Body of a sealed solar-tracker drive, 2,000 a year, outdoors, IP65. Datum: back face z = 0, slewing axis at the origin.

- Post: six M10 on a 100 mm circle in the back, two on the x axis.
- Two 32010 bearings (bore 50), cones stacked from z = 30 to 74. A central bolt, the hub, clamps them: shank 36.46 with an O-ring at z = 65, thread M36 x 1.5 from z = 16 up, its end at z = 10.
- Wheel: 128.2 across, z = 32 to 64, fitted from above. Its ring, 115 across, ends at z = 85, with a 130 x 12 seal from z = 69.5.
- Worm: along x at y = -80, z = 48, 42.4 across. Bearing cups of 52 end at x = ±66. End plates 66 square sit at x = ±70, with four M6 on a 53 square; at +x also four M5 at (27.5, 17.5), repeated every 90 deg.
- Grease nipple M8 x 1, vent plug M10 x 1, riveted plate 62 x 30.

Tilt is 1,100 N m. The worm adds 35 kN sideways at z = 48.

The bearings need a post inside a closed chamber, and the worm needs a tunnel beside it. Sand casting gives both round one core, with 1.2 deg of draft each way from the worm's plane.

Tilt and worm force together bend the post's foot with about 1,730 N m. At 50 mm outside and 36.5 inside that is 200 MPa, so I choose ductile iron. The foot has a 1 mm radius, the most that the bearing clears. The post is 49.97 mm, so that the cones slide and take their preload.

The chamber is 136 mm across. Its throat of 129 passes the wheel with 0.4 mm a side and leaves a ledge under the seal. The chamber's floor lies at z = 28, which keeps 4 mm of iron over the points of the M10 holes, so grease cannot leak along the bolts.

Post, seal seat and hub thread are turned in one holding, because seal and bearings must share an axis. The barrel is bored 52 at both ends, with a cored 53 between them, and the worm enters from the end.

The part in FreeCAD (millimetres):

```python
"""Housing."""

import FreeCAD as App
import Part
from FreeCAD import Vector
import math

CENTRES = 80  # slewing axis to worm axis
WORM_HEIGHT = 48  # worm axis above the back face
LEAD_IN = 0.5  # chamfer on bores, spigots and shaft ends
BODY_D, BODY_TOP, LAND_D = 150, 82, 130
DRAFT = 1.2  # degrees, both ways from the worm's plane
FLARE_Z, FLARE_R, FLARE_ANGLE = 32, 15, 30  # where the body turns in toward its land
DISH_D, DISH_DEPTH, DISH_FLOOR_D, DISH_R = 80, 10, 68, 9
BARREL_END, SQUARE, CORNER_R = 70, 66, 5
WAIST, WAIST_R, WAIST_END, BLOCK_START = 64, 30, 34, 50
BLEND_R = 5  # between barrel and body
RIB_X, RIB_T, RIB_R, RIB_FOOT, RIB_SLOPE = 29, 10, 3.5, (-56, 1), 29
BOLT_CIRCLE, BOLTS, BOLT_D = 100, 6, 10
BACK_THREAD = 18
CHAMBER_D, CHAMBER_FLOOR, CHAMBER_TOP, CAST_R = 136, 28, 68, 4
THROAT_D = 129  # passes the wheel and stops the main seal
TUNNEL_D, TUNNEL_END = 53, 46  # cored room round the worm
POST_TOP, POST_SHOULDER, POST_SHOULDER_D, POST_PLAY = 73, 30, 70, 0.03  # the cones slide on it to take their preload
POST_FILLET = 1  # at its foot, the most that a 32010 clears
PLATE_SCREW_PITCH, PLATE_SCREW_D, PLATE_THREAD = 53, 6, 15
NIPPLE_D = 8
PLUG_D = 10
NIPPLE_SEAT_D = 12
NIPPLE_SEAT = 31.3
LABEL_L, LABEL_W, LABEL_T, LABEL_SEAT_R, LABEL_SEAT_ARC = 62, 30, 0.5, 74.6, 50
RIVET_D = 2
RIVET_L = 3
RIVET_EDGE = 3.5
MAIN_BEARING = (50, 80, 20, 20, 15.5, 22)  # ISO 355 32010: bore, outside, width, cone, cup, rollers
POST_D = MAIN_BEARING[0]
HUB_THREAD_D, HUB_PITCH, HUB_THREAD_START, HUB_THREAD_END = 36, 1.5, 16, POST_SHOULDER  # in the housing's floor, below the post's foot
HUB_SHANK_D = 36.5
RELIEF = 3
ORING_RAMP = (0.8, 3)
HUB_MINOR_D = HUB_THREAD_D - 1.083 * HUB_PITCH
RING_D = 115
MAIN_SEAL, MAIN_SEAL_Z = (RING_D, 130, 12), 69.5  # DIN 3760: shaft, seat, width
WORM_BEARING = (25, 52, 22, 22, 18, 16)  # ISO 355 33205, for the 35 kN of thrust at holding torque
BARREL_BORE = WORM_BEARING[1]
ADAPTER_SCREW = (5, 16)
ADAPTER_SCREW_AT = (27.5, 17.5)
ADAPTER_THREAD = 12
PITCH = {3: 0.5, 4: 0.7, 5: 0.8, 6: 1, 10: 1.5}  # ISO 261 coarse
X, Y, Z = Vector(1, 0, 0), Vector(0, 1, 0), Vector(0, 0, 1)


def rounding(before, corner, after, radius):
    """Start, middle and end of the arc that rounds a corner."""
    back, on = (before - corner).normalize(), (after - corner).normalize()
    half = back.getAngle(on) / 2
    inward = (back + on).normalize()
    reach = radius / math.tan(half)
    return [corner + back * reach, corner + inward * (radius / math.sin(half) - radius), corner + on * reach]


def outline(*points, x=0):
    """A closed wire square to X. A point is (y, z), or (y, z, radius)."""
    corners = [Vector(x, p[0], p[1]) for p in points]
    count = len(points)
    stops = []
    for i, p in enumerate(points):
        if len(p) == 3:
            stops.append(rounding(corners[i - 1], corners[i], corners[(i + 1) % count], p[2]))
        else:
            stops.append([corners[i]])
    edges = []
    for i, stop in enumerate(stops):
        if len(stop) == 3:
            edges.append(Part.Arc(*stop).toShape())
        edges.append(Part.LineSegment(stop[-1], stops[(i + 1) % count][0]).toShape())
    return Part.Wire(edges)


def turned(*points):
    """Revolves a half section about Z. A point is (r, z)."""
    half = [Vector(r, 0, z) for r, z in points]
    return Part.Face(Part.makePolygon(half + half[:1])).revolve(Vector(), Z, 360)


def drilled(d, depth, thread=None, thread_depth=0, point=140):
    """The room of a blind hole that runs down from z = 0, with its drill point and thread."""
    wide = (thread or d) / 2
    step = [(wide, -thread_depth), (d / 2, -thread_depth)] if thread else []
    return turned((0, 1), (wide, 1), *step, (d / 2, -depth), (0, -depth - d / 2 / math.tan(math.radians(point / 2))))


def tap_drill_depth(d, depth):
    return depth + 3 * PITCH[d]


def tapped(d, depth, point=140):
    return drilled(d - PITCH[d], tap_drill_depth(d, depth), d, depth, point=point)


def placed(shape, place):
    return shape.transformed(place.toMatrix())


def shift(x, y, z=0):
    return App.Placement(Vector(x, y, z), App.Rotation())


def turn(axis, angle):
    return App.Placement(Vector(), App.Rotation(axis, angle))


def on_worm_axis(x, way=1):
    """Lays a piece's Z along the worm's axis, toward +x (1) or -x (-1)."""
    return shift(x, -CENTRES, WORM_HEIGHT) * turn(Y, 90 * way)


def round_axis(r, angle, z=0):
    return turn(Z, angle) * shift(r, 0, z)


def radial(r, angle, z):
    """On a round wall, with Z pointing out of it."""
    return round_axis(r, angle, z) * turn(Y, 90)


SLOPE = math.tan(math.radians(DRAFT))
SCREW_PLACES = [(a * PLATE_SCREW_PITCH / 2, b * PLATE_SCREW_PITCH / 2) for a in (1, -1) for b in (1, -1)]
ADAPTER_PLACES = [turn(Z, 90 * k) * shift(*ADAPTER_SCREW_AT) for k in range(4)]
RIVET_PLACES = [(90 + a * math.degrees((LABEL_L / 2 - RIVET_EDGE) / (LABEL_SEAT_R + LABEL_T / 2)), b * (LABEL_W / 2 - RIVET_EDGE)) for a in (1, -1) for b in (1, -1)]


def barrel_section(x):
    """Square at the ends, round at the waist; the upper inner corner stays full and runs into the body."""
    u = min(1, max(0, (BLOCK_START - abs(x)) / (BLOCK_START - WAIST_END)))
    share = u * u * (3 - 2 * u)
    half, r = (SQUARE + (WAIST - SQUARE) * share) / 2, CORNER_R + (WAIST_R - CORNER_R) * share
    edge = half * (1 - SLOPE)
    low, mid, high = WORM_HEIGHT - half, WORM_HEIGHT, WORM_HEIGHT + half
    return outline((half - CENTRES, mid, 40), (edge - CENTRES, high, CORNER_R), (-edge - CENTRES, high, r),
                   (-half - CENTRES, mid), (-edge - CENTRES, low, r), (edge - CENTRES, low, r), x=x)


def body_section(over):
    """Half section of the round body, in the YZ plane."""
    def outward(angle):
        return Vector(0, math.cos(math.radians(angle)), math.sin(math.radians(angle)))

    top = BODY_TOP + over
    land = Vector(0, LAND_D / 2, 0)
    rim = Vector(0, BODY_D / 2 - (top - WORM_HEIGHT) * SLOPE, top)
    flare = Vector(0, BODY_D / 2 - (WORM_HEIGHT - FLARE_Z) * SLOPE, FLARE_Z)
    belly = rounding(rim, Vector(0, BODY_D / 2, WORM_HEIGHT), flare, 80)

    centre = flare - outward(-DRAFT) * FLARE_R
    shoulder = [centre + outward(-DRAFT - FLARE_ANGLE * k / 2) * FLARE_R for k in range(3)]

    # The hollow leaves the shoulder at a tangent and ends on the land
    start, normal = shoulder[2], outward(-DRAFT - FLARE_ANGLE)
    chord = land - start
    radius = chord.dot(chord) / (2 * chord.dot(normal))
    centre = start + normal * radius
    middle = centre + ((start + land) * 0.5 - centre).normalize() * radius

    wall = Part.makePolygon([land, Vector(0, LAND_D / 2 - over * SLOPE * 2, -over), Vector(0, 0, -over), Vector(0, 0, top), rim, belly[0]])
    return Part.Wire(wall.Edges + [
        Part.Arc(*belly).toShape(),
        Part.LineSegment(belly[2], shoulder[0]).toShape(),
        Part.Arc(*shoulder).toShape(),
        Part.Arc(start, middle, land).toShape(),
    ])


def new_edges(*shapes, combined):
    """The edges along which the shapes meet."""
    old = Part.makeCompound([e for s in shapes for e in s.Edges])
    found = []
    for e in combined.Edges:
        middle = Part.Vertex(e.valueAt((e.FirstParameter + e.LastParameter) / 2))
        if old.distToShape(middle)[0] > 0.001:
            found.append(e)
    return found


def housing_outside():
    """The casting's outside, run on past the faces that are machined."""
    over = 10
    barrel = Part.makeLoft([barrel_section(x) for x in range(-BARREL_END - over, BARREL_END + over + 1, 4)], True, False, False, 8)
    body = Part.Face(body_section(over)).revolve(Vector(), Z, 360)

    rib = Part.Face(outline((RIB_T / 2, 0, RIB_R), (RIB_T / 2 + 1.5, 24), (-RIB_T / 2 - 1.5, 24), (-RIB_T / 2, 0, RIB_R))).extrude(Vector(44, 0, 0))
    ribs = Part.makeCompound([placed(rib, shift(x, *RIB_FOOT) * turn(X, -RIB_SLOPE) * turn(Z, -90)) for x in (RIB_X, -RIB_X)])

    casting = body
    for part, radius in ((barrel, BLEND_R), (ribs, RIB_R)):
        before = casting
        casting = before.fuse(part)
        casting = casting.makeFillet(radius, new_edges(before, part, combined=casting))

    dish = outline((0, -over), (DISH_D - DISH_FLOOR_D / 2, -DISH_DEPTH), (DISH_FLOOR_D / 2, DISH_DEPTH, DISH_R), (0, DISH_DEPTH))
    return casting.cut(Part.Face(dish).revolve(Vector(), Z, 360))


def housing_room():
    """The wheel's chamber round the post, and the worm's tunnel."""
    post, throat, bore, high = POST_SHOULDER_D / 2, THROAT_D / 2, BARREL_BORE / 2, BODY_TOP + 30
    seat = (POST_D - POST_PLAY) / 2
    half = outline((0, high), (0, POST_TOP), (seat - 2 * LEAD_IN, POST_TOP), (seat, POST_TOP - 2 * LEAD_IN), (seat, POST_SHOULDER, POST_FILLET),
                   (post, POST_SHOULDER), (post + POST_SHOULDER - CHAMBER_FLOOR, CHAMBER_FLOOR), (CHAMBER_D / 2, CHAMBER_FLOOR, CAST_R),
                   (CHAMBER_D / 2, CHAMBER_TOP - (CHAMBER_D - THROAT_D) / 2), (throat, CHAMBER_TOP), (throat, high))
    room = Part.Face(half).revolve(Vector(), Z, 360)
    step, far = TUNNEL_END + TUNNEL_D / 2 - bore, BARREL_END + 30
    tunnel = turned((0, -far), (bore, -far), (bore, -step), (TUNNEL_D / 2, -TUNNEL_END), (TUNNEL_D / 2, TUNNEL_END), (bore, step), (bore, far), (0, far))
    return room.fuse(placed(tunnel, on_worm_axis(0)))


def label_slot():
    """An arc-shaped slot with round ends, whose inner wall is the rating plate's seat."""
    r = 10
    first, last = 90 - LABEL_SEAT_ARC / 2, 90 + LABEL_SEAT_ARC / 2

    def at(radius, angle, along=0):
        return round_axis(radius, angle, FLARE_Z).multVec(Vector(0, along, 0))

    inner, middle, outer = LABEL_SEAT_R, LABEL_SEAT_R + r, LABEL_SEAT_R + 2 * r
    slot = Part.Wire([
        Part.Arc(at(inner, first), at(inner, 90), at(inner, last)).toShape(),
        Part.Arc(at(inner, last), at(middle, last, r), at(outer, last)).toShape(),
        Part.Arc(at(outer, last), at(outer, 90), at(outer, first)).toShape(),
        Part.Arc(at(outer, first), at(middle, first, -r), at(inner, first)).toShape(),
    ])
    return Part.Face(slot).extrude(Vector(0, 0, BODY_TOP))


def make_housing():
    seat, thread, shank, relief = MAIN_SEAL[1] / 2, HUB_THREAD_D / 2, HUB_SHANK_D / 2, HUB_THREAD_START - RELIEF
    housing = housing_outside().common(Part.makeBox(2 * BODY_D, 2 * BODY_D, BODY_TOP, Vector(-BODY_D, -BODY_D, 0)))
    width = SQUARE + 16
    for way in (1, -1):
        end = Part.makeBox(width, width, 20, Vector(-width / 2, -width / 2, 0))
        housing = housing.cut(placed(end, on_worm_axis(way * BARREL_END, way)))
    housing = housing.cut(housing_room())

    # Seat of the main seal; relief, thread and bore for the hub
    housing = housing.cut(turned((POST_D, MAIN_SEAL_Z), (seat, MAIN_SEAL_Z), (seat, BODY_TOP - LEAD_IN), (seat + LEAD_IN, BODY_TOP), (POST_D, BODY_TOP)))
    housing = housing.cut(turned(
        (0, 0), (HUB_MINOR_D / 2, 0), (HUB_MINOR_D / 2, relief), (shank, relief), (shank, HUB_THREAD_START), (thread, HUB_THREAD_START), (thread, HUB_THREAD_END),
        (shank, HUB_THREAD_END + shank - thread), (shank, POST_TOP - ORING_RAMP[1]), (shank + ORING_RAMP[0], POST_TOP), (0, POST_TOP)))

    # Mounting holes
    hole = tapped(BOLT_D, BACK_THREAD)
    housing = housing.cut([placed(hole, round_axis(BOLT_CIRCLE / 2, 360 * k / BOLTS) * turn(X, 180)) for k in range(BOLTS)])

    # Barrel ends
    lead_in = Part.makeCone(BARREL_BORE / 2 - LEAD_IN, BARREL_BORE / 2 + LEAD_IN, 2 * LEAD_IN, Vector(0, 0, -2 * LEAD_IN))
    hole = tapped(PLATE_SCREW_D, PLATE_THREAD)
    for way in (1, -1):
        end = on_worm_axis(way * BARREL_END, way)
        housing = housing.cut(placed(lead_in, end))
        housing = housing.cut([placed(hole, end * shift(*p)) for p in SCREW_PLACES])
    hole = tapped(ADAPTER_SCREW[0], ADAPTER_THREAD)
    housing = housing.cut([placed(hole, on_worm_axis(BARREL_END) * p) for p in ADAPTER_PLACES])

    # Grease nipple and vent plug
    nipple = radial(CENTRES + NIPPLE_SEAT, -90, WORM_HEIGHT)
    housing = housing.cut(placed(Part.makeCylinder(NIPPLE_SEAT_D / 2, 5), nipple))
    housing = housing.cut(placed(Part.makeCylinder(NIPPLE_D / 2, 16, Vector(0, 0, -8)), nipple))
    housing = housing.cut(placed(Part.makeCylinder(PLUG_D / 2, 20, Vector(0, 0, -10)), radial(BODY_D / 2, 180, WORM_HEIGHT)))

    # Seat and rivet holes of the rating plate
    housing = housing.cut(label_slot())
    hole = drilled(RIVET_D, RIVET_L + 0.5, point=118)
    return housing.cut([placed(hole, radial(LABEL_SEAT_R, a, WORM_HEIGHT + z)) for a, z in RIVET_PLACES])


result = make_housing()
Part.show(result)
```
